This lower half of a folding quadcopter's body carries everything else; heights are from the ground, x and y from the centre, camera toward −y. Four arms turn about upright axes at x, y = ±24 mm, each with a 5.7 mm bore from z = 17.7 to 21.5 and a 7.6 mm beam that must stop on the diagonal and 118° anticlockwise from it under 30 N at 22 mm radius, and each brings in two 0.6 mm leads beside its axis. The top shell meets it at z = 23.5, with 3.4 mm pins ending on the axes at 23.7; a flight board lies at z = 19.8 with 1.6 mm holes at (±12.3, 13.6) and (±8.4, −9.7), a video board at 25.2 with holes at (±8.4, −14.6), an 8 x 8 x 3.5 mm camera head at the front on z = 23.5, and a battery tray underneath at z = 15 with 5 mm hooks at x = ±15.9. The flight board's switch puts a 2 x 1.5 mm lever out through the rear wall at z = 22.8, where it slides from x = 7 to 9, and its lamp shows through that wall at x = −2.75; its 6.6 x 3.6 mm battery socket hangs through the floor at (0, 16.5). The camera's 6.6 mm lens looks out through the front wall; 100,000 a year.

One open tray can locate arms, boards, camera and battery from a single piece, so I mould it in ABS with walls of about 0.9 mm.

A hollow 5.5 mm post on each axis gives the arm 0.1 mm of play a side, and a 7 mm shoulder at z = 17.7 carries its weight. The post's top is a socket for the shell's pin, with a 1 mm web below it for a screw head to pull on.

The stop takes 30 × 22 = 660 N·mm. The edge of the shroud round the pivot is 7.4 mm out, so it sees about 90 N.

The lug under each arm is hollow, so the leads can swing there, and a hook in the neck keeps them low. The flight board gets three screw bosses and a pin, the video board two taller bosses. Crush beads, 7.8 mm apart, centre the 8 mm camera head. Slots 5.6 mm wide pass the tray's hooks.

The model, in CadQuery:

```python
"""Lower body."""

import math
import cadquery as cq

WALL = 0.9  # the least that ABS fills
STOUT_WALL = 1.05  # the beams, and the shell's rim and roofs
DRAFT = 1.0  # degrees, on outer faces
FINE_DRAFT = 0.6  # degrees, in bores and on ribs
SHUT_DRAFT = 3  # degrees, on the edges of openings in which the mould's halves shut on each other, and on the beams that stop against them
PLAY = 0.1  # a side, where mouldings run on each other
SEAM = 23.5  # where the halves of body and arms meet
COVE = 0.3  # in the inside corners of floors and roofs
PIVOT = 24  # fold axes from the middle, in x and in y
ARM = 22  # fold axis to rotor axis
FOLD = 118  # degrees; the front pod then lies just off the lens, and the pods span 72 mm
CORNERS = {"front right": 225, "front left": 315, "rear left": 45, "rear right": 135}  # heading of each open arm
CLOCKWISE = ("front left", "rear right")
DIAGONAL = PIVOT * math.sqrt(2)
SIDE = 22.9  # half the body's width
NECK = 6.1  # half the width of the necks that carry the pivots
LEDGE_HALF = 21.7
TOP_HALF = 17
SHROUD_R = 8.3
SHROUD_FOOT = 19.7
NOSE_HALF = 5.65
NOSE_FACE = 23.75
NOSE_BOTTOM = 18.3
BEZEL_R, BEZEL_RIM_R, BEZEL_FACE = 4.5, 3.8, 24.7
LENS_D = 6.6
FLOOR, FLOOR_HALF, FLOOR_NECK = 15, 21.2, 4.4
LUG_R, LUG_TOP = 7.1, 17.5
TAB_W, TAB_DROP = 6.2, 1.2  # keys the belly
NECK_SLOT = (-3.5, 1.5)  # across each neck, clear of the stop: the leads' way from the lug into the body
KEEPER_AT, KEEPER_W, KEEPER_HALF, KEEPER_GAP = -8.8, 1.2, 1, 0.6  # a hook in each neck holds the leads down at the lug's level
FLOOR_WINDOWS = [(0, 10.2, 19.6, 17), (0, 7.8, 29.2, 7), (8.4, -4.9, 8, 5.2), (5.5, -10.5, 2.2, 12), (12.6, -14.7, 4, 5.6)]  # x, y, width and length, on each side, over the belly
SHROUD_CORE = (238, 318)  # degrees round the pivot
VENT_X, VENT_W, VENT_L, VENT_PITCH, VENTS = 18.6, 2.8, 1.7, 3, 9
GUIDE_Y, GUIDE_RISE = 9.5, 1.2  # ribs that line up the two rims
SPRUE_AT, SPRUE_D = (-12.6, -9.7), 2.6  # beside the cell
DOWEL_D, DOWEL_DROP, DOWEL_LEAD_IN = 2.2, 2.2, 0.7  # one in each corner of the belly; they enter before the tab does
BELLY_X = 16.4
BELLY_Y = 21.3
GRIP_DEPTH = 0.5
HOOK_W = 5
HOOK_ROOM = 1.1
HOOK_FACE = BELLY_X - GRIP_DEPTH
JOURNAL_R = 2.75
JOURNAL_TOP = 24.4
THRUST_R = 3.5
PIN_R, PIN_SEAT = 1.7, 23.7
PILOT_D = 1.1
CLEAR_D = 1.6
HEAD_D = 2.7
BOARD_SCREW_L = 4
PIVOT_SCREW_Z = PIN_SEAT - 1
BOSS_D = 3
ARM_BOTTOM = 17.7
BEAM_HALF = 3.8
EYE_R = 6.2
BEAD_R = 0.3
CRUSH = 0.1
LEAD_D = 0.6
PIP_D = 1.2
PIP_H = 0.3
BOARD_Z, BOARD_T = 19.8, 0.8
BOARD_REAR = 21.5
BOARD_TOP = BOARD_Z + BOARD_T
BOARD_HOLES = [(-12.3, 13.6), (12.3, 13.6), (-8.4, -9.7), (8.4, -9.7)]
*BOARD_SCREWS, BOARD_PIN = BOARD_HOLES  # three screws and a locating pin
BOARD_REST_X = 0  # a rib under the rear edge, between lamp and switch
SWITCH_AT = (8, 17.8)
SWITCH_H = 4.4
SWITCH_TRAVEL = 2
LEVER_W = 2
LEVER_H = 1.5
LEVER_ROOM = 0.5
LAMP_X = -2.75
LAMP_WINDOW_W = 2
CAMERA_W, CAMERA_T = 8, 3.5
CAMERA_FRONT = NOSE_FACE - WALL - CAMERA_W / 2 * math.tan(math.radians(DRAFT))  # the head bears on the front wall of the nose
VIDEO_Z = 25.2
VIDEO_ANTENNA_Y, VIDEO_ANTENNA_Z = -17.2, 18.4  # clipped into the rib beside the left post
VIDEO_SCREWS = [(x, -14.6) for x, _ in BOARD_HOLES[2:]]
FAR = 60  # beyond every piece


def lean(height, angle=DRAFT):
    """How far a face with that draft leans over a height."""
    return abs(height) * math.tan(math.radians(angle))


def polar(radius, angle):
    return radius * math.cos(math.radians(angle)), radius * math.sin(math.radians(angle))


def turned(*profile):
    """A solid of revolution about z, from (radius, height) points."""
    return cq.Workplane("XZ").polyline(profile).close().revolve(360, (0, 0, 0), (0, 1, 0))


def post(radius, z0, z1, angle=FINE_DRAFT):
    """A round post that has its radius at z0 and narrows toward z1."""
    return turned((0, z0), (radius, z0), (radius - lean(z1 - z0, angle), z1), (0, z1))


def tiers(*rows):
    """A faceted solid through level rectangles (z, x0, x1, y0, y1): its front view, cut by its side view."""
    front = [(r[1], r[0]) for r in rows] + [(r[2], r[0]) for r in rows[::-1]]
    side = [(r[3], r[0]) for r in rows] + [(r[4], r[0]) for r in rows[::-1]]
    return (
        cq.Workplane("XZ").polyline(front).close().extrude(FAR, both=True)
        .intersect(cq.Workplane("YZ").polyline(side).close().extrude(FAR, both=True))
    )


def block(x0, x1, y0, y1, z0, z1, angle=DRAFT):
    """A block that has its sizes at z0 and narrows toward z1."""
    less = lean(z1 - z0, angle)
    return tiers((z0, x0, x1, y0, y1), (z1, x0 + less, x1 - less, y0 + less, y1 - less))


def squares(*rows):
    """A solid through level squares (z, half the width)."""
    return tiers(*[(z, -half, half, -half, half) for z, half in rows])


def crossed(*rows):
    """Two bars along the diagonals, from pivot to pivot, through (z, half the width)."""
    bar = tiers(*[(z, -DIAGONAL, DIAGONAL, -half, half) for z, half in rows])
    return bar.rotate((0, 0, 0), (0, 0, 1), 45).union(bar.rotate((0, 0, 0), (0, 0, 1), 135))


def prism(corners, z0, z1, angle=DRAFT):
    """A convex outline at z0, extruded with draft toward z1."""
    return cq.Workplane("XY", origin=(0, 0, z0)).polyline(corners).close().extrude(z1 - z0, taper=angle)


def coved(room):
    """The room with the edges round its floor rounded."""
    return room.edges("<Z").fillet(COVE)


def placed(piece, points):
    """The piece at each of the points."""
    return cq.Workplane("XY").pushPoints(points).eachpoint(lambda at: piece.val().moved(at))


def pivots(piece):
    """The piece at the four pivots, each with x along its open arm."""
    return cq.Workplane("XY").polarArray(DIAGONAL, 45, 360, 4).eachpoint(lambda at: piece.val().moved(at))


def both_sides(piece):
    """The piece, and again half a turn round z."""
    return piece.union(piece.rotate((0, 0, 0), (0, 0, 1), 180))


def beam_sweep(half, z0, z1, draft=SHUT_DRAFT):
    """The room that a beam of that half width sweeps from stop to stop."""
    x, y = polar(-half / math.sin(math.radians(FOLD / 2)), FOLD / 2)
    rays = [polar(ARM, angle) for angle in (0, FOLD / 2, FOLD)]
    return prism([(x, y), *[(x + u, y + v) for u, v in rays]], z0, z1, draft)


def arm_pocket(z):
    """The room for eye and beam, from the seam to z. Its two flat faces are the arm's stops."""
    return post(EYE_R + 2 * PLAY, SEAM, z).union(beam_sweep(BEAM_HALF, SEAM, z))


def pocket_wall(z):
    """The wall round an arm's pocket, from the seam to z."""
    return (
        post(EYE_R + 2 * PLAY + WALL + lean(z - SEAM, FINE_DRAFT), z, SEAM)
        .union(beam_sweep(BEAM_HALF + WALL + lean(z - SEAM), z, SEAM, DRAFT))
    )


def nose(z, inset=0):
    """The camera's block, from the seam to z."""
    return block(inset - NOSE_HALF, NOSE_HALF - inset, inset - NOSE_FACE, -TOP_HALF - 1, SEAM, z)


def bezel(bore=False):
    """The lower half of the ring round the lens, or of its bore."""
    ring = [(BEZEL_R, SIDE), (BEZEL_R, NOSE_FACE + 0.3), (BEZEL_RIM_R, BEZEL_FACE)]
    profile = [(LENS_D / 2 + PLAY, LEDGE_HALF), (LENS_D / 2 + PLAY, BEZEL_FACE)] if bore else ring
    below = cq.Workplane("XY", origin=(0, 0, SEAM - FAR)).box(2 * FAR, 2 * FAR, FAR, centered=(True, True, False))
    return (
        turned((0, profile[0][1]), *profile, (0, BEZEL_FACE))
        .rotate((0, 0, 0), (1, 0, 0), 90)
        .translate((0, 0, SEAM))
        .intersect(below)
    )


def camera_bead(root, tip):
    """An upright crush bead that reaches CRUSH past a face of the camera head and ends in a lead-in"""
    neck = tip + math.copysign(0.8, root - tip)
    return turned((0, root), (BEAD_R + lean(neck - root, FINE_DRAFT), root), (BEAD_R, neck), (0.05, tip), (0, tip))


CAMERA_BACK, BEAD_OFF = CAMERA_T - CAMERA_FRONT, BEAD_R - CRUSH
LEVER_Z = BOARD_TOP + SWITCH_H / 2


def lever_slot():
    """Where the switch's lever passes the rear wall, below the seam"""
    half = (LEVER_W + SWITCH_TRAVEL) / 2 + LEVER_ROOM
    return block(SWITCH_AT[0] - half, SWITCH_AT[0] + half, LEDGE_HALF, NOSE_FACE, SEAM, LEVER_Z - LEVER_H / 2 - LEVER_ROOM, SHUT_DRAFT)


def lower_body_skin():
    less = lean(SEAM - SHROUD_FOOT)
    # lugs, with the shrouds over them
    lug = turned((0, FLOOR), (LUG_R, FLOOR), (LUG_R + 0.2, SHROUD_FOOT - 0.2), (SHROUD_R - less, SHROUD_FOOT), (SHROUD_R, SEAM), (0, SEAM))
    dowel = turned((0, FLOOR), (DOWEL_D / 2, FLOOR), (DOWEL_D / 2 - lean(TAB_DROP, 2), FLOOR - TAB_DROP), (DOWEL_D / 2 - DOWEL_LEAD_IN, FLOOR - DOWEL_DROP), (0, FLOOR - DOWEL_DROP))
    dowel_x, dowel_y = BELLY_X - WALL - PLAY - DOWEL_D / 2, BELLY_Y - WALL - PLAY - DOWEL_D / 2
    return (
        squares((FLOOR, FLOOR_HALF), (SHROUD_FOOT, SIDE - less), (SEAM, SIDE))
        .union(crossed((FLOOR, FLOOR_NECK), (SHROUD_FOOT, NECK - less), (SEAM, NECK)))
        .union(pivots(lug))
        .union(nose(NOSE_BOTTOM))
        .union(bezel())
        .union(block(-TAB_W / 2, TAB_W / 2, -FLOOR_HALF, WALL - FLOOR_HALF, FLOOR, FLOOR - TAB_DROP))
        .union(placed(post(SPRUE_D / 2, FLOOR, FLOOR - DOWEL_DROP, 5), [SPRUE_AT]))
        .union(placed(dowel, [(x, y) for x in (-dowel_x, dowel_x) for y in (-dowel_y, dowel_y)]))
        .union(placed(post(PIP_D / 2, FLOOR, FLOOR - PIP_H, 15), [polar(DIAGONAL + (THRUST_R + LUG_R) / 2, CORNERS[name]) for name in CLOCKWISE]))
    )


def lower_body_room():
    """The inside of the tray"""
    floor, less = FLOOR + WALL, lean(SEAM - SHROUD_FOOT)
    return (
        coved(squares((floor, FLOOR_HALF - 0.65), (SHROUD_FOOT + 0.15, SIDE - WALL - less), (SEAM, SIDE - WALL)))
        .union(crossed((floor, FLOOR_NECK - 0.65), (SHROUD_FOOT + 0.15, NECK - WALL - less), (SEAM, NECK - WALL)))
        .cut(pivots(pocket_wall(floor)))
        .union(pivots(coved(post(LUG_R - WALL, LUG_TOP, floor))))  # the motor leads swing in the hollow lug
        .union(pivots(block(-SHROUD_R - 1, -THRUST_R, *NECK_SLOT, SEAM, floor)))
        .union(nose(NOSE_BOTTOM + WALL, WALL))
    )


def shroud_core():
    """Thins the shroud to one wall"""
    return (
        post(SHROUD_R - WALL - 0.05, SEAM, SHROUD_FOOT + STOUT_WALL, DRAFT)
        .intersect(prism([(0, 0), *[polar(2 * SHROUD_R, angle) for angle in SHROUD_CORE]], SEAM, SHROUD_FOOT + STOUT_WALL))
    )


def journal_bore():
    """The screw's way up the journal"""
    return (
        post(HEAD_D / 2 + 0.45, FLOOR, PIVOT_SCREW_Z, DRAFT)
        .union(turned((0, FLOOR), (THRUST_R - WALL, FLOOR), (THRUST_R - WALL - 0.05, FLOOR + WALL), (HEAD_D / 2, ARM_BOTTOM - 0.4), (0, ARM_BOTTOM - 0.4)))  # guides screw and driver in
    )


def journal():
    """Stands in each lug: the lower arm runs on it, and the cap's pin seats in its top"""
    return (
        post(JOURNAL_R, ARM_BOTTOM, JOURNAL_TOP)
        .edges(">Z").chamfer(0.2)
        .union(post(THRUST_R, FLOOR + WALL, ARM_BOTTOM))
        .cut(post(PIN_R + PLAY, JOURNAL_TOP, PIN_SEAT, 3))
        .cut(cq.Workplane("XY", origin=(0, 0, PIVOT_SCREW_Z)).circle(CLEAR_D / 2).extrude(PIN_SEAT - PIVOT_SCREW_Z))
    )


def pilot(mouth, end):
    """The cored hole for a thread-forming screw, with a lead-in"""
    lead_in = mouth + math.copysign((CLEAR_D - PILOT_D) / 2, end - mouth)
    more = lean(end - lead_in, FINE_DRAFT) / 3
    return turned((0, mouth), (CLEAR_D / 2, mouth), (PILOT_D / 2 + more, lead_in), (PILOT_D / 2 - 2 * more, end), (0, end))


def boss(top):
    """Stands on the floor and takes a screw"""
    return post(BOSS_D / 2 + lean(top - FLOOR, FINE_DRAFT), FLOOR, top)


def lamp_window():
    """In the rear wall"""
    return block(LAMP_X - LAMP_WINDOW_W / 2, LAMP_X + LAMP_WINDOW_W / 2, LEDGE_HALF, NOSE_FACE, SEAM, BOARD_TOP + 0.2, SHUT_DRAFT)


def keeper(room=False):
    """A hook in the neck that the motor's leads are clipped under; or the room under it, which runs through the floor"""
    floor, near, far = FLOOR + WALL, -KEEPER_HALF - WALL, KEEPER_HALF + WALL
    under = [(far, floor + KEEPER_GAP), (KEEPER_HALF, floor + KEEPER_GAP), (KEEPER_HALF - 0.05, LUG_TOP), (0.05 - KEEPER_HALF, LUG_TOP)]
    over = [(near, FLOOR), (near + 0.05, LUG_TOP + WALL), (far - 0.4, LUG_TOP + WALL)]
    outline = [*([(far + 0.05, FLOOR)] if room else over), *under, (-KEEPER_HALF, FLOOR)]
    half = KEEPER_W / 2 + lean(LUG_TOP - FLOOR, SHUT_DRAFT)
    return (
        cq.Workplane("YZ", origin=(KEEPER_AT, 0, 0)).polyline(outline).close().extrude(KEEPER_W, both=True)
        .intersect(block(KEEPER_AT - half, KEEPER_AT + half, -NECK, NECK, FLOOR, SEAM, SHUT_DRAFT))
    )


def camera_cradle():
    """Ribs beside, behind and under the camera head. Crush beads centre it and press it against the front wall"""
    floor, back, half = FLOOR + WALL, CAMERA_BACK + 1.5 * PLAY, CAMERA_W / 2 + 1.5 * PLAY
    beads = [(CAMERA_W / 2 + BEAD_OFF, CAMERA_BACK - 1.4), (CAMERA_W / 2 - 0.9, CAMERA_BACK + BEAD_OFF)]
    return (
        block(half - 0.05, half + WALL + 0.1, -FLOOR_HALF, back + WALL, floor, SEAM, FINE_DRAFT)
        .union(block(half - 1.5, half + WALL / 2, back - 0.05, back + WALL, floor, SEAM, FINE_DRAFT))
        .union(placed(camera_bead(floor, SEAM), beads))
        .mirror("YZ", union=True)
        .union(block(-WALL / 2, WALL / 2, WALL / 2 - SIDE, back, floor, SEAM - CAMERA_W / 2, FINE_DRAFT))
    )


def rim_guide():
    """Rises past the seam inside the top shell's rim on the +x side"""
    inner = SIDE - WALL
    return (
        tiers((SHROUD_FOOT - 2.5, inner - 1.15, inner - 0.45, -0.5, 0.5), (SHROUD_FOOT, inner - 1.1, inner + 0.3, -0.47, 0.47), (SEAM, inner - 1.05, inner + 0.3, -0.43, 0.43))
        .union(tiers((SEAM, inner - 1.05, SIDE - STOUT_WALL - PLAY, -0.43, 0.43), (SEAM + GUIDE_RISE, inner - 1.03, inner - 0.4, -0.4, 0.4)))
    )


def make_lower_body():
    floor = FLOOR + WALL
    skin = lower_body_skin()
    body = (
        skin
        .cut(lower_body_room())
        .cut(bezel(bore=True))
        .cut(pivots(arm_pocket(LUG_TOP)))
        .cut(pivots(shroud_core()))
        .union(pivots(journal()))
        .cut(pivots(journal_bore()))
        .cut(pivots(keeper(room=True)))
        .union(pivots(keeper()))
    )
    for x, y in BOARD_HOLES[2:]:  # ribs tie the front bosses to the wall
        body = body.union(block(x - STOUT_WALL / 2, x + STOUT_WALL / 2, -FLOOR_HALF - 0.2, y, floor, BOARD_Z - 1, FINE_DRAFT))
    body = body.cut(block(VIDEO_SCREWS[1][0] - 1, VIDEO_SCREWS[1][0] + 1, VIDEO_ANTENNA_Y - LEAD_D / 2, VIDEO_ANTENNA_Y + LEAD_D / 2, BOARD_Z - 1, VIDEO_ANTENNA_Z - LEAD_D / 2))
    for places, top, end in ((BOARD_SCREWS, BOARD_Z, BOARD_TOP - BOARD_SCREW_L - 0.5), (VIDEO_SCREWS, VIDEO_Z, BOARD_Z - 1)):
        body = body.union(placed(boss(top), places)).cut(placed(pilot(top, end), places))
    body = (
        body
        .union(placed(post(CLEAR_D / 2 + 0.4, FLOOR, BOARD_Z), [BOARD_PIN]))
        .union(placed(post((CLEAR_D - PLAY) / 2, BOARD_Z, BOARD_TOP + 0.3, 3), [BOARD_PIN]))
        .union(block(BOARD_REST_X - WALL / 2, BOARD_REST_X + WALL / 2, BOARD_REAR - 2.5, FLOOR_HALF - 0.1, floor, BOARD_Z, FINE_DRAFT))
        .union(camera_cradle().intersect(skin))
    )
    for y in (-GUIDE_Y, GUIDE_Y):
        body = body.union(both_sides(rim_guide().translate((0, y, 0))))
    for x, y, width, length in FLOOR_WINDOWS:  # openings round the cell's bed, for air and the battery socket
        outline = cq.Sketch().rect(width, length).vertices().fillet(1)
        window = cq.Workplane("XY", origin=(0, 0, floor)).placeSketch(outline).extrude(-WALL, taper=DRAFT)
        for side in sorted({x, -x}):
            body = body.cut(window.translate((side, y, 0)))
    vents = (  # beside the belly
        cq.Workplane("XY", origin=(0, 0, floor))
        .rarray(2 * VENT_X, VENT_PITCH, 2, VENTS)
        .slot2D(VENT_W, VENT_L)
        .extrude(-WALL, taper=DRAFT)
    )
    hook_slot = block(HOOK_FACE - WALL - HOOK_ROOM, HOOK_FACE + PLAY, -HOOK_W / 2 - 3 * PLAY, HOOK_W / 2 + 3 * PLAY, floor, FLOOR)
    return (
        body
        .cut(vents)
        .cut(both_sides(hook_slot))  # for the belly's hooks
        .cut(lamp_window())
        .cut(lever_slot())
    )


result = make_lower_body()
```
